Body of a drag knife that plugs into a cutting machine. z runs from its rear face to the blade.

- Host: 40 H7 holder; two 3 mm pins at z = 23, 50 mm across.
- Handle: M12 × 1 thread ahead of a 16 mm stem.
- Blade rod: 8 mm, from z = 24 to 160, locked by an M5 screw at z = 32.5. A separate front support, 22 × 12 mm, sits from z = 132 to 144.
- Blade collar: 16 mm, z = 146 to 160; screws at z = 149.5 and 156 need a hex key from the side.
- Sliding foot: 28 mm bore; its 34 mm bore spring seats at z = 121. A 2.5 mm dog point, 135 degrees from the front, travels from z = 160 to 150.
- 40 N sideways at z = 180.
- 200 a year.

Holder fit and sliding nose must share one axis, so the whole outside is turned in one chucking on the tailstock. The material is 6061, hard anodised for wear. The body is turned to 39.96 mm because the layer adds 0.025 mm and brings it to 40 g6.

The rod sits in an 8 mm bore at the rear, 11 mm long, and in the support at the front. These are about 105 mm apart, so 40 N at the blade tilts it little. Between them the bore opens to 21 mm, which saves weight.

The nose is 27.9 mm outside and 22 mm inside, and ends at z = 164. A 33 mm step, 2 mm high, centres the spring. A 2.7 mm slot stops the foot at both ends of its 10 mm travel. A second slot, 4.2 mm wide, passes the hex key to both collar screws. The two pin holes are reamed 2.98 mm for a press fit.

CAD program (OpenSCAD, mm):

```openscad
// Drag barrel.

$fn = 180;

BARREL_D = 39.96;  // hard anodising adds 0.025, which makes it 40 g6, for the host's 40 H7 holder
PIN_D = 3;  // bayonet pins of the host's holder
PIN_SPAN = 50;
PIN_SEAT = PIN_D - 0.02;  // undersize reamer
NOSE_D = 28;
NOSE_L = 43;
NOSE_BORE = 22;
NOSE_FLOOR = 23;
SPRING_PILOT = [33, 2];
CAP_Z = 32;
CAP_TRAVEL = 10;
STOP_SCREW_ANGLE = 135;
STOP_SCREW_Z = 7;
STOP_SLOT_W = 2.7;
KEY_SLOT_W = 4.2;
ROD_D = 8;
ROD_TIP_Z = 39;
COLLAR_L = 14;
COLLAR_SCREW_Z = [3.5, 10];
STEM_D = 16;
STEM_END = 34;
DRAG_Z = 32.5;
DRAG_L = 121;
DRAG_PIN_Z = 55.5;
DRAG_LOCK_Z = 65;
DRAG_LOCK_D = 5;
DRAG_BORE = 21;
CROSS_PIN_L = 12;
SUPPORT_L = 12;
eps = 0.5;

// Turns the front, -y, so many degrees toward +x.
module outward(angle) {
    rotate([0, 0, angle]) children();
}

// A hole down +z from its mouth; it ends in the drill's 118 degree point.
module drill(d, depth) {
    rotate_extrude()
        polygon([[0, -eps], [d / 2, -eps], [d / 2, depth], [0, depth + d / 2 / tan(59)]]);
}

// A round-ended slot along the barrel's front, between the centres first and last, from its floor outward.
module long_slot(floor, width, first, last, depth = 10) {
    hull()
        for (z = [first, last])
            translate([0, -floor, z]) rotate([90, 0, 0]) cylinder(d = width, h = depth);
}

// One slot stops the cap at both ends of its travel; the other lets the hex key through to the blade collar, wherever the rod stands.
module nose_slots(seat, travel = 0, cap_travel = CAP_TRAVEL) {
    stop = seat + CAP_Z + STOP_SCREW_Z;
    collar = seat + ROD_TIP_Z - COLLAR_L;
    outward(STOP_SCREW_ANGLE)
        long_slot(NOSE_BORE / 2 - 1, STOP_SLOT_W, stop - cap_travel, stop);
    outward(180)
        long_slot(NOSE_BORE / 2 - 1, KEY_SLOT_W, collar + COLLAR_SCREW_Z[0] - travel, collar + COLLAR_SCREW_Z[1]);
}

STEM_SEAT = STEM_END - DRAG_Z;

module drag_section() {
    barrel_r = BARREL_D / 2;
    pilot_r = SPRING_PILOT[0] / 2;
    pilot_z = DRAG_L + SPRING_PILOT[1];
    nose_r = (NOSE_D - 0.1) / 2;
    bore_r = NOSE_BORE / 2;
    end = DRAG_L + NOSE_L;
    support_z = DRAG_L + NOSE_FLOOR - SUPPORT_L;
    polygon([
        [STEM_D / 2, 0],
        [barrel_r - 0.8, 0], [barrel_r, 0.8],
        // From the barrel's front shoulder over the nose and into its mouth.
        [barrel_r, DRAG_L - 0.6], [barrel_r - 0.6, DRAG_L],
        [pilot_r, DRAG_L],
        [pilot_r, pilot_z - 0.5], [pilot_r - 0.5, pilot_z],
        [nose_r, pilot_z],
        [nose_r, end - 0.8], [nose_r - 0.8, end],
        [bore_r + 0.4, end], [bore_r, end - 0.4],
        [bore_r, support_z],
        [DRAG_BORE / 2, support_z],
        [DRAG_BORE / 2, 42],
        [ROD_D / 2, 38.1],
        [ROD_D / 2, 27],
        [11 / 2, 26.1],
        [11 / 2, 20],
        [12 / 2, 20],
        [12 / 2, STEM_SEAT],
        [STEM_D / 2, STEM_SEAT]
    ]);
}

module drag_holes() {
    // bayonet pins
    for (angle = [90, -90])
        outward(angle)
            translate([0, -20, DRAG_PIN_Z - DRAG_Z]) rotate([-90, 0, 0])
                drill(PIN_SEAT, 20 - PIN_SPAN / 2 + CROSS_PIN_L + 1.5);
    // lock screw, through to the rod's bore
    translate([0, 0, DRAG_LOCK_Z - DRAG_Z]) rotate([-90, 0, 0])
        cylinder(d = DRAG_LOCK_D, h = 20 + eps);
}

difference() {
    rotate_extrude() drag_section();
    nose_slots(DRAG_L);
    drag_holes();
}
```
